A lead screw slides down through a motor housing. The part on its upper end must stop it at full travel and hold a sensor magnet.

- The screw is 6 mm across and ends in an M4 stub, 7 mm long. A ring magnet, 6 mm across and 3 mm high, sits on the shoulder round the stub, and this part holds it down.
- The housing has a round well of 13 mm bore. In its floor is a 90 degree conical seat with a mouth 8.1 mm across, which narrows to a 6.6 mm hole that the screw and the magnet pass.
- The part must land in the seat when the magnet's upper face is 1 mm below the mouth, and must centre itself.
- The magnet must take no part of the stop load, which is up to 130 N.
- It must come off for service, with no sharp edges to the hand.
- 180 a year.

A ball seats in a cone at any small misalignment and gives the hand no sharp edge, so the knob is a 10 mm ball of 6061-T6. In the 13 mm well it has 1.5 mm all round.

A flat 4 mm below the centre rests on the magnet. The flat is 6 mm across, the magnet's own size. On a 90 degree cone the ball touches along a circle of 10 / √2 = 7.1 mm, 3.5 mm below its centre. That is just above the flat, so the stop load passes from ball to seat and misses the magnet. The ball's centre then lies 3 mm above the mouth, which puts the magnet's face 1 mm below it, as asked.

The M4 thread is 5.5 mm deep, and 4 mm of stub enters it. With no spanner flats, the knob comes off in soft-jawed pliers. The drilled hole ends about 1 mm under the crown, which stays closed.

The flat, the thread and the near half are turned first, then the crown, with the knob screwed onto an M4 stub in the chuck, its flat against the stub's shoulder. Jaws would squeeze the half ball out.

The model, in CadQuery:

```python
"""Knob."""

from math import radians, tan
import cadquery as cq

PITCH = {2.5: 0.45, 3: 0.5, 4: 0.7, 5: 0.8, 6: 1, 8: 1.25, 12: 1.75}  # ISO coarse threads
LEAD_IN = 0.3
KNOB_D, KNOB_FLAT, KNOB_TAP, KNOB_DRILL = 10, 4, 5.5, 7


def turn_profile(points):
    """The half section (radius, z) of a round piece, to be revolved about z."""
    return cq.Workplane("XZ").polyline(points).close()


def drill_profile(d, depth, mouth=0.0, tap=None, tap_depth=0.0):
    """Half section of a blind hole from z = 0 downward, with the drill's point of 118 degrees; a thread is at its major diameter."""
    wide = tap or d
    points = [(0, 0), (wide / 2 + mouth, 0)] + [(wide / 2, -mouth)] * bool(mouth)
    points += [(wide / 2, -tap_depth), (d / 2, -tap_depth)] * bool(tap)
    return points + [(d / 2, -depth), (0, -depth - d / 2 / tan(radians(59)))]


def tapped_hole(size, thread, depth):
    profile = drill_profile(size - PITCH[size], depth, LEAD_IN, size, thread)
    return turn_profile(profile).revolve(360, (0, 0, 0), (0, 1, 0))


hole = (
    tapped_hole(4, KNOB_TAP, KNOB_DRILL)
    .rotate((0, 0, 0), (1, 0, 0), 180)
    .translate((0, 0, -KNOB_FLAT))
)
below = (
    cq.Workplane("XY")
    .workplane(offset=-KNOB_FLAT)
    .rect(2 * KNOB_D, 2 * KNOB_D)
    .extrude(-KNOB_D)
)
knob = cq.Workplane("XY").sphere(KNOB_D / 2).cut(below).cut(hole)

result = knob
```
